Powder-laden air enters a filter cabinet through this cover, which also clamps the filter and lifts off without tools. Heights from the cabinet's bottom edge: the cabinet is 320 mm square outside, with dimples that make it 322.4 mm across; two latch keepers, 16 mm wide, are welded on flush with the cover's lower edge at 365 mm, in the middle of front and back, and are each pulled down with 130 N. A clamping frame, 322.6 mm square over its corners, fits inside and is welded to the cover's ceiling at 450.8 mm, and a 98 mm tube for the hose is welded in at the centre. It gets wiped with a damp cloth; 500 a year.

A deep folded pan does this in one sheet: 1.2 mm DC01, laser cut, folded, welded at the corners and, once the tube, frame and keepers are welded on, powder coated against damp wiping.

It measures 326 mm square outside and 323.6 inside. That leaves 0.6 mm a side over the cabinet's dimples and 0.5 mm over the clamping frame, before paint, so the cover slips on and still centres both. The height is 450.8 + 1.2 − 365 = 87 mm.

The front and back walls run past the side walls and cover their edges, so the corner joints don't show from the front. The central hole is 98.4 mm, 0.4 mm over the tube, because a rolled tube is never quite round.

The model, in OpenSCAD:

```openscad
// Lid, drawn upside down: z = 0 is the outside of its top, 452 above the cabinet's bottom edge, and the walls rise to its lower edge.

$fn = 96;

SKIN = 1.2;
CORNER_GAP = 0.2; // a folded pan keeps this gap and a corner relief, which weld or sealant closes
SPIGOT_D = 98;
SPIGOT_PLAY = 0.4; // for a rolled tube in the lid's hole
LID = 326;
LID_H = 87;

eps = 0.01;

// Upright U-shaped area with bottom corners of radius r, centred on bends that are flat apart.
module trough(flat, r, bend_z, top) {
    hull() {
        for (x = [-flat / 2, flat / 2])
            translate([x, bend_z]) circle(r);
        translate([-flat / 2 - r, bend_z])
            square([flat + 2 * r, top - bend_z]);
    }
}

// Square pan with four walls folded up; lapped front and back walls cover the edges of the others.
module pan(size, height, t, lapped = false) {
    flat = size - 4 * t;
    wall = height - 2 * t;

    module strip() {
        difference() {
            trough(flat, 2 * t, 2 * t, height);
            trough(flat, t, 2 * t, height + 1);
        }
    }

    module walls() {
        intersection() {
            strip();
            translate([-size / 2 - 1, 2 * t]) square([size + 2, wall + 1]);
        }
    }

    for (fold = [[0, t - CORNER_GAP], [90, lapped ? 2 * t : t - CORNER_GAP]]) {
        reach = fold[1];
        rotate([90, 0, fold[0]]) {
            linear_extrude(height = flat, center = true) strip();
            linear_extrude(height = flat + 2 * reach, center = true) walls();
        }
    }
}

difference() {
    pan(LID, LID_H, SKIN, lapped = true);
    translate([0, 0, -eps])
        cylinder(d = SPIGOT_D + SPIGOT_PLAY, h = SKIN + 2 * eps, $fn = 192);
}
```
